A micro servo tilts a camera through a link, and this crank joins the two. Origin on the servo shaft's axis, z outward, with z 0 set 0.2 mm off the servo's body.
- Shaft: 3 mm across, ends at z 2.0, with a flat 1.1 mm from the axis on the side away from the link.
- Link: lies from z 2.6 to 4.5, with a 1.92 mm hole. It stays parallel to the line between the servo's and the camera's axes. The camera's own pin sits at 6 mm radius, and both must turn alike.
- A fixed wall stands at z 4.8.
- Travel 90°, from 45° below to 45° above square to the link. Peak torque 0.03 N m.
- No play on the shaft; free movement in the link, without oil.
- Make 30,000 a year.

Equal angles at both ends call for equal radii, so the pin stands 6 mm from the shaft. Acetal slides dry in the link's hole, and injection moulding forms arm and pin together.

At the ends of travel the lever is 6 × cos 45° = 4.2 mm, so the servo's peak puts 30 / 4.24 = 7.1 N on the pin. The link's middle lies 1.15 mm above the pin's root, and the 1.8 mm pin sees about 14 MPa there, a fraction of what acetal bears.

The bore copies the shaft with its flat, 0.05 mm tight on the radius, so it presses on without play and the flat carries the torque. Round it stands a 5.2 mm boss; the arm is 3.4 mm wide and 2.4 thick, 0.2 mm short of the link. The pin ends at z 4.5. The wall 0.3 mm beyond keeps the crank from working off its shaft, so it needs no screw.

The model, in CadQuery:

```python
"""Servo crank."""

import math
import cadquery as cq

CRANK_R = 6
CRANK_PIN_D = 1.8
LINK_X = (9.8, 11.7)
SERVO_SHAFT = (3, 1.1, 9.2)
CRANK_X = (7.2, 9.6)


def servo_shaft(more=0.0):
    """The servo's output shaft, with its flat."""
    d, flat, _ = SERVO_SHAFT
    r, flat = d / 2 + more, flat + more
    half = math.sqrt(r * r - flat * flat)
    return cq.Workplane("XY").moveTo(-flat, half).threePointArc((r, 0), (-flat, -half)).close()


high = CRANK_X[1] - CRANK_X[0]
arm = (
    cq.Workplane("XY")
    .center(CRANK_R / 2, 0)
    .slot2D(CRANK_R + CRANK_PIN_D + 1.6, CRANK_PIN_D + 1.6)
    .extrude(high)
)
pin = (
    cq.Workplane("XY", origin=(CRANK_R, 0, high))
    .circle(CRANK_PIN_D / 2)
    .extrude(LINK_X[1] - CRANK_X[0] - high)
)
crank = (
    cq.Workplane("XY")
    .circle(SERVO_SHAFT[0] / 2 + 1.1)
    .extrude(high)
    .union(arm)
    .cut(servo_shaft(-0.05).extrude(high))
    .union(pin)
)

result = crank
```
